- End cover of a DC motor; it holds the rear rotor bearing and the brush plate.
- Datum: the tube's rear end, z = 0, z rearward. Angles from the lead exit, counter-clockwise seen from behind.
- Tube: 42 mm outside, 38 mm bore.
- Brush plate: its back at z = -4.5, parts on it up to 5.4 mm high at the lead exit and 3.5 mm elsewhere, but no more than 1.2 mm within radius 10. Two M2.5 screws through it, on radius 16 at 60 and 235°, reach z = 1.5.
- Bearing 5 × 16 × 5 at z = -3 to 2. It must slide; a wave washer behind it, 15.8 mm across and 0.7 mm high when pressed, preloads it.
- Two M3 tie screws on radius 16 at 90 and 270°. Heads 5.4 × 2.4 mm, seated at z = 2.
- Rubber grommet at 0°: 9.6 mm wide, z = -4.5 to -0.4, inside the tube.
- The motor may end at z = 15.
- Dust-protected to IP50. 20,000 a year.

Boss, lugs and screw pockets in a closed cover are a die casting's work, so this is zinc, with only the fits and holes machined.

The bearing must move under its washer as the rotor warms. Its seat is 16.02 mm, slightly free, and 5.7 mm deep for bearing and washer together. Seat and spigot are turned in one chucking, which keeps the rotor central.

The spigot, 37.96 mm across, is 4.5 mm long, so it reaches the brush plate. Two lugs inside it carry the plate's blind M2.5 threads. A gap about 9.6 mm wide leaves room for the grommet.

The cover ends at z = 5 with a 2 mm floor, closed behind the shaft to keep dust out. Pockets 6.6 mm wide and 3 mm deep sink the tie screws' heads. Bosses on the inside leave 1.8 mm of metal under each head.

CAD program (CadQuery, mm):

```python
"""Rear shield."""

from math import hypot, radians, tan
import cadquery as cq

BODY_D = 42
SHIELD_L = 5
BAND_L, CAP_D, REAR_EDGE_R = 1.5, 41.7, 1
SEAM, LEAD_IN, CORNER_R = 0.2, 0.4, 0.2
SPIGOT_PLAY = 0.04
REAR_SEAT_PLAY = 0.02
M2_5 = (2.5, 0.45)
M3_CLEAR = 3.4
DRILL_POINT = 118
BOLT_CIRCLE = 32  # the tie screws
STOCK, DRAFT_OUT, DRAFT_IN, CAST_R, LUG_R = 0.4, 1, 2, 0.5, 1
SHIELD_MOUTH = 34.6
BOSS_D = 20
RELIEF_D = 12.4
RELIEF_L = 0.5
REAR_FLOOR, REAR_SPIGOT_L, REAR_BOSS_L = 2, 4.5, 3
TIE_POCKET_D, TIE_POCKET_L, TIE_BOSS_D, TIE_BOSS_L = 6.6, 3, 9, 2.8
PLATE_THREAD, PLATE_DRILL = 6.8, 7.5
M2_5_CORE = (1.5, 4.5)
TIE_ANGLES = (90, 270)
TUBE_BORE = 38
ROTOR_BEARING = (5, 16, 5)
WAVE_H = 0.7
REAR_SEAT_Z = ROTOR_BEARING[2] + WAVE_H - REAR_BOSS_L
PLATE_SCREW_R, PLATE_SCREW_ANGLES, PLATE_LUG_W = 16, (60, 235), 5.5
LEAD_ANGLE = 0
GAP_W = 9.6


def turned(*corners):
    """Half section revolved about z: corners as (diameter, z) or (diameter, z, fillet radius)."""
    points = [(c[0] / 2, c[1]) for c in corners]
    profile = cq.Sketch().polygon([*points, points[0]])
    for d, z, radius in (c for c in corners if len(c) == 3):
        corner = cq.selectors.NearestToPointSelector((d / 2, z, 0))
        profile = profile.vertices(corner).fillet(radius).reset()
    return cq.Workplane("XZ").placeSketch(profile).revolve(360, (0, 0), (0, 1))


def around(tool, r, angles, z=0):
    """Copies of a body made at the origin, set out at r and turned to the angles."""
    placed = tool.translate((r, 0, z))
    return cq.Workplane(
        obj=cq.Compound.makeCompound([placed.rotate((0, 0, 0), (0, 0, 1), a).val() for a in angles])
    )


def lean(length, angle):
    """What a diameter gains or loses by draft over that length."""
    return 2 * length * tan(radians(angle))


def blind_thread(thread, depth, drilled):
    """A blind tapped hole with its mouth at z = 0."""
    d, core = thread[0], thread[0] - thread[1]
    point = core / 2 / tan(radians(DRILL_POINT / 2))
    return turned((0, 0), (d, 0), (d, -depth), (core, -depth), (core, -drilled), (0, -drilled - point))


def spigot_cut(d, shoulder, end):
    """What the lathe takes off round a spigot, from its shoulder to its chamfered end."""
    way = 1 if end > shoulder else -1
    return turned((d, shoulder, CORNER_R), (BODY_D - 4 * SEAM, shoulder), (BODY_D + 2, shoulder - way * (1 + 2 * SEAM)),
                  (BODY_D + 2, end + way), (d - 2 * LEAD_IN - 2, end + way), (d, end - way * LEAD_IN))


def seat_cut(d, floor, mouth):
    """A bored bearing seat with its lead-in."""
    way = 1 if mouth > floor else -1
    return turned((0, floor), (d, floor, CORNER_R), (d, mouth - way * LEAD_IN), (d + 2 * LEAD_IN, mouth), (0, mouth))


def cored_room(mouth, z, depth, lug_r, lug_w, lug_angles):
    """The drafted room in a casting, from its mouth up from z: round, less its lugs."""
    grow = lean(depth, DRAFT_IN)
    lug = cq.Workplane("XY").slot2D(2 * lug_w + grow, lug_w + grow).extrude(-depth, taper=DRAFT_IN)
    room = (
        cq.Workplane("XY", origin=(0, 0, z))
        .circle(mouth / 2)
        .extrude(depth, taper=DRAFT_IN)
        .rotate((0, 0, 0), (0, 0, 1), lug_angles[0])  # the seam falls inside a lug
        .cut(around(lug, lug_r + lug_w, lug_angles, z + depth))
    )

    def upright_at_wall(e):
        middle = e.positionAt(0.5)
        return abs(e.startPoint().z - e.endPoint().z) > 1 and hypot(middle.x, middle.y) > mouth / 2 - 0.5

    room = room.edges().filter(upright_at_wall).fillet(LUG_R)
    return room.faces(">Z").edges().fillet(CAST_R)


def core_pins(core, r, angles, z):
    """The tapered holes that core pins leave, entering at z."""
    pin = cq.Workplane("XY").circle(core[0] / 2).extrude(core[1], taper=DRAFT_IN)
    return around(pin, r, angles, z)


def rear_shield_casting():
    """Parted at the shoulder; closed behind the bearing, with a gap in the spigot for the lead grommet."""
    end, floor = -REAR_SPIGOT_L, SHIELD_L - REAR_FLOOR
    spigot_d, seat_d = TUBE_BORE + 2 * STOCK, ROTOR_BEARING[1] - 2 * STOCK
    seat, relief = REAR_SEAT_Z - STOCK, REAR_SEAT_Z + RELIEF_L
    body = turned((0, end), (spigot_d - lean(REAR_SPIGOT_L, DRAFT_OUT), end), (spigot_d, -STOCK), (BODY_D, -STOCK),
                  (BODY_D - lean(BAND_L + STOCK, DRAFT_OUT), BAND_L), (CAP_D, BAND_L + SEAM),
                  (CAP_D - lean(SHIELD_L - BAND_L, DRAFT_OUT), SHIELD_L, REAR_EDGE_R), (0, SHIELD_L))
    room = cored_room(SHIELD_MOUTH, end, floor - end, PLATE_SCREW_R - PLATE_LUG_W / 2, PLATE_LUG_W, PLATE_SCREW_ANGLES)
    boss = turned((0, floor + 1), (0, -REAR_BOSS_L), (BOSS_D, -REAR_BOSS_L),
                  (BOSS_D + lean(floor + REAR_BOSS_L, DRAFT_IN), floor, CAST_R),
                  (BOSS_D + 3, floor), (BOSS_D + 3, floor + 1))
    tie_boss = cq.Workplane("XY").circle(TIE_BOSS_D / 2).extrude(-TIE_BOSS_L, taper=DRAFT_IN)
    pocket = turned((0, SHIELD_L), (TIE_POCKET_D, SHIELD_L),
                    (TIE_POCKET_D - lean(TIE_POCKET_L, 2 * DRAFT_IN), SHIELD_L - TIE_POCKET_L, 0.35),
                    (0, SHIELD_L - TIE_POCKET_L))
    bore = turned((0, -REAR_BOSS_L), (seat_d + lean(seat + REAR_BOSS_L, DRAFT_IN), -REAR_BOSS_L), (seat_d, seat),
                  (RELIEF_D, seat), (RELIEF_D - lean(relief - seat, DRAFT_IN), relief), (0, relief))
    gap = (
        cq.Workplane("XY")
        .rect(8, GAP_W + lean(REAR_SPIGOT_L, DRAFT_IN))
        .extrude(REAR_SPIGOT_L - STOCK, taper=DRAFT_IN)
    )
    return (
        body.cut(room)
        .cut(core_pins(M2_5_CORE, PLATE_SCREW_R, PLATE_SCREW_ANGLES, end))
        .union(boss)
        .union(around(tie_boss, BOLT_CIRCLE / 2, TIE_ANGLES, floor))
        .cut(around(pocket, BOLT_CIRCLE / 2, TIE_ANGLES))
        .cut(bore)
        .cut(around(gap, SHIELD_MOUTH / 2, [LEAD_ANGLE], end))
    )


tie_hole = cq.Workplane("XY").circle(M3_CLEAR / 2).extrude(2 * SHIELD_L, both=True)
plate_hole = blind_thread(M2_5, PLATE_THREAD, PLATE_DRILL).rotate((0, 0, 0), (1, 0, 0), 180)

shield = (
    rear_shield_casting()
    .cut(spigot_cut(TUBE_BORE - SPIGOT_PLAY, 0, -REAR_SPIGOT_L))
    .cut(seat_cut(ROTOR_BEARING[1] + REAR_SEAT_PLAY, REAR_SEAT_Z, -REAR_BOSS_L))
    .cut(around(tie_hole, BOLT_CIRCLE / 2, TIE_ANGLES))
    .cut(around(plate_hole, PLATE_SCREW_R, PLATE_SCREW_ANGLES, -REAR_SPIGOT_L))
)

result = shield
```
